A micro servo's gear train needs a lid that also supports the upper ends of its axes. Sizes in mm; x from the case's middle toward the output, z from the case's underside.
- Sits on a 20 × 7 frame, corners R0.4, at z 12.8. The servo arm turns above z 16.7.
- Gear pins Ø0.8: x −2.375, top 15.8; x 1.225, top 16.2.
- Dowels Ø1: x ±9.1, top 14.7.
- Bush Ø4.78: x 5.125, z 15.75 to 16.4, pushed upward by the shaft, whose Ø3.99 journal passes out through it to z 16.7, with a Ø3.9 spline above.
- Wheels Ø5.64 on both pins, up to z 14.15; output wheel Ø5.92, top 15.65.
- Pin 1's shim ends at 14.25; pin 2's at 15.7, above a Ø2.68 pinion. Each needs 0.05 float.
- Four M1 screws: x ±9.17, y ±2.67, heads Ø1.8 seated at 13.6.
- At stall, pin 2 presses sideways with 62 N and the bush with up to 142 N.
- 20,000 a year.

Pin 2 has only 0.45 of its length in the cover. After the lead-in and the pin's chamfer, 0.35 carries 62/(0.8 × 0.35) = 220 MPa, so the cover is aluminium 7075-T6. It is milled: the outside from above, then all seats and pockets in one clamping from below, which keeps the axes true to each other. The holes are reamed after anodising, 0.02 over the pins and dowels, so that the cover slides on.

The pocket follows the train in steps. It is 5.9 wide with its roof at 14.3 over the wheels, and 6.2 wide round the output wheel, where the side walls are 0.4. A deeper pocket at the motor end saves mass.

The bush enters from inside and stops against a lip 0.2 thick, so the shaft cannot push it out. Scallops at the four corners sink the screw heads and leave 0.8 of metal under them. Over pin 2 the roof is 0.35.

The part in CadQuery (millimetres):

```python
"""Gear cover."""

import cadquery as cq

CASE_L, CASE_W, CASE_H = 20, 7, 16.6
CORNER_R = 0.4
COVER_Z = 12.8
WALL = 0.4
EDGE, FINE_EDGE = 0.1, 0.05  # chamfer round the top and lead-in of the dowels, doubled for pin 1; lead-in of pin 2 and the bush
SCREW_HOLE = 1.05  # passes the thread, and leaves 0.1 round the shank
SCREW_INSET = 0.83
SCREW_X, SCREW_Y = CASE_L / 2 - SCREW_INSET, CASE_W / 2 - SCREW_INSET
SCREWS = [(i * SCREW_X, j * SCREW_Y) for i, j in ((-1, -1), (1, -1), (1, 1), (-1, 1))]
SCALLOP_Z, SCALLOP_R, SCALLOP_BLEND = 13.6, 1.1, 0.35
DOWEL_D, DOWEL_L, DOWEL_X, DOWEL_Z = 1, 3, 9.1, 11.7
DOWELS = [(-DOWEL_X, 0), (DOWEL_X, 0)]
PIN_SLIP = 0.02
PIN_SPARE = 0.3


class Mesh:
    def __init__(self, module, pinion, wheel, shift, face, backlash):
        self.module, self.pinion, self.wheel = module, pinion, wheel
        self.shift, self.face, self.backlash = shift, face, backlash


MESH_A = Mesh(0.15, 11, 34, 0.15, 0.3, 0.025)  # motor pinion to gear A
MESH_B = Mesh(0.15, 12, 36, 0.2, 0.3, 0.025)  # A to B
MESH_C = Mesh(0.15, 12, 36, 0.2, 0.35, 0.02)  # B to C
MESH_D = Mesh(0.15, 12, 36, 0.2, 0.75, 0.012)  # C to D
MESH_OUT = Mesh(0.2, 11, 28, 0.2, 1.4, 0.012)  # D to the wheel of the output shaft
WHEEL_GAP, OUTPUT_GAP = 0.15, 0.1  # between wheels that overlap; under the output wheel, which floats only upward
END_FLOAT = 0.05  # of the two gears on a pin; the upper shim is picked from 0.02 to 0.1 to give it
PIN_D = 0.8
PIN_1_L = 4.5
SHIM_T = 0.05


def centres(mesh):
    return mesh.module * (mesh.pinion + mesh.wheel) / 2


MOTOR_X = -5.75
PIN_1_X = MOTOR_X + centres(MESH_A)  # carries A, with C on top
PIN_2_X = PIN_1_X + centres(MESH_B)  # carries B, with D on top
OUTPUT_X = PIN_2_X + centres(MESH_OUT)
DECK_Z = 11.85
WHEEL_A_Z = DECK_Z + WHEEL_GAP  # A and B stand on shims, on two bosses of the deck; C stands on A, and D on B
WHEEL_B_Z = WHEEL_A_Z + MESH_A.face + WHEEL_GAP
WHEEL_C_Z = WHEEL_B_Z + MESH_B.face + WHEEL_GAP
WHEEL_D_Z = WHEEL_C_Z + MESH_C.face + WHEEL_GAP
OUTPUT_WHEEL_Z = WHEEL_D_Z + MESH_D.face + OUTPUT_GAP
TOP_C_Z, TOP_D_Z = OUTPUT_WHEEL_Z - END_FLOAT, OUTPUT_WHEEL_Z + MESH_OUT.face
ROOF_1_Z, ROOF_2_Z = TOP_C_Z + SHIM_T + END_FLOAT, TOP_D_Z + SHIM_T + END_FLOAT
GEAR_ROOM_R = 2.95
PINION_ROOM_R = 2.5
WHEEL_ROOM_R, BAY_R = 3.1, 2.1  # round the output wheel, and round the pinion of D
MOTOR_Z = 11.3
PIN_1_Z = MOTOR_Z
ROOF_T = 0.35  # over pin 2; the point of the pilot drill takes half of it
COVER_HOLES = [(PIN_1_X, PIN_D + PIN_SLIP, ROOF_1_Z, PIN_1_Z + PIN_1_L + PIN_SPARE, 2 * EDGE),
               (PIN_2_X, PIN_D + PIN_SLIP, ROOF_2_Z, CASE_H - ROOF_T, FINE_EDGE),
               *[(x, DOWEL_D + PIN_SLIP, COVER_Z, DOWEL_Z + DOWEL_L + PIN_SPARE, EDGE) for x, _ in DOWELS]]
SPLINE_HOLE = 4.2  # in the cover
OUTPUT_FLOAT = 0.1  # between the wheel and the bush
BUSH_Z, BUSH_TOP_Z = TOP_D_Z + OUTPUT_FLOAT, CASE_H - 0.2  # it lies against a lip of the cover
WHEEL_ROOF_Z = BUSH_Z + EDGE
BUSH_SEAT = 4.8


def level(z, x=0):
    return cq.Workplane("XY", origin=(x, 0, z))


def blind_hole(x, diameter, mouth, end, edge):
    """The room of an upright blind hole on the centre line, with its lead-in."""
    r = diameter / 2
    return (
        cq.Workplane("XZ", origin=(x, 0, 0))
        .polyline([(0, mouth), (r + edge, mouth), (r, mouth + edge), (r, end), (0, end)])
        .close()
        .revolve(360, (0, 0, 0), (0, 1, 0))
    )


def scalloped_block():
    x, y = SCREW_X - SCALLOP_R, SCREW_Y - SCALLOP_R
    height = CASE_H - SCALLOP_Z
    return (
        level(SCALLOP_Z).rect(CASE_L, 2 * y).extrude(height)
        .union(level(SCALLOP_Z).rect(2 * x, CASE_W).extrude(height))
        .edges("|Z exc (>X or <X or >Y or <Y)").fillet(SCALLOP_R)
        .edges("|Z and (>X or <X or >Y or <Y)").fillet(SCALLOP_BLEND)
        .faces(">Z").chamfer(EDGE)
    )


cover = (
    level(COVER_Z).rect(CASE_L, CASE_W).extrude(SCALLOP_Z - COVER_Z)
    .edges("|Z").fillet(CORNER_R)
    .union(scalloped_block())
)

# room for the gears, higher over the last mesh and over the motor
cover = cover.cut(
    level(COVER_Z, (PIN_1_X + OUTPUT_X) / 2)
    .slot2D(OUTPUT_X - PIN_1_X + 2 * GEAR_ROOM_R, 2 * GEAR_ROOM_R)
    .extrude(ROOF_1_Z - COVER_Z)
)
for x, radius, roof in ((OUTPUT_X, WHEEL_ROOM_R, WHEEL_ROOF_Z), (PIN_2_X, BAY_R, ROOF_2_Z), (MOTOR_X, PINION_ROOM_R, CASE_H - WALL)):
    cover = cover.cut(level(COVER_Z, x).circle(radius).extrude(roof - COVER_Z))

# the seat of the bush under its lip, and the holes of pins and dowels
for hole in [(OUTPUT_X, BUSH_SEAT, WHEEL_ROOF_Z, BUSH_TOP_Z, FINE_EDGE), *COVER_HOLES]:
    cover = cover.cut(blind_hole(*hole))

cover = (
    cover.copyWorkplane(level(CASE_H))
    .pushPoints([(OUTPUT_X, 0)]).hole(SPLINE_HOLE)
    .pushPoints(SCREWS).hole(SCREW_HOLE)
)

result = cover
```
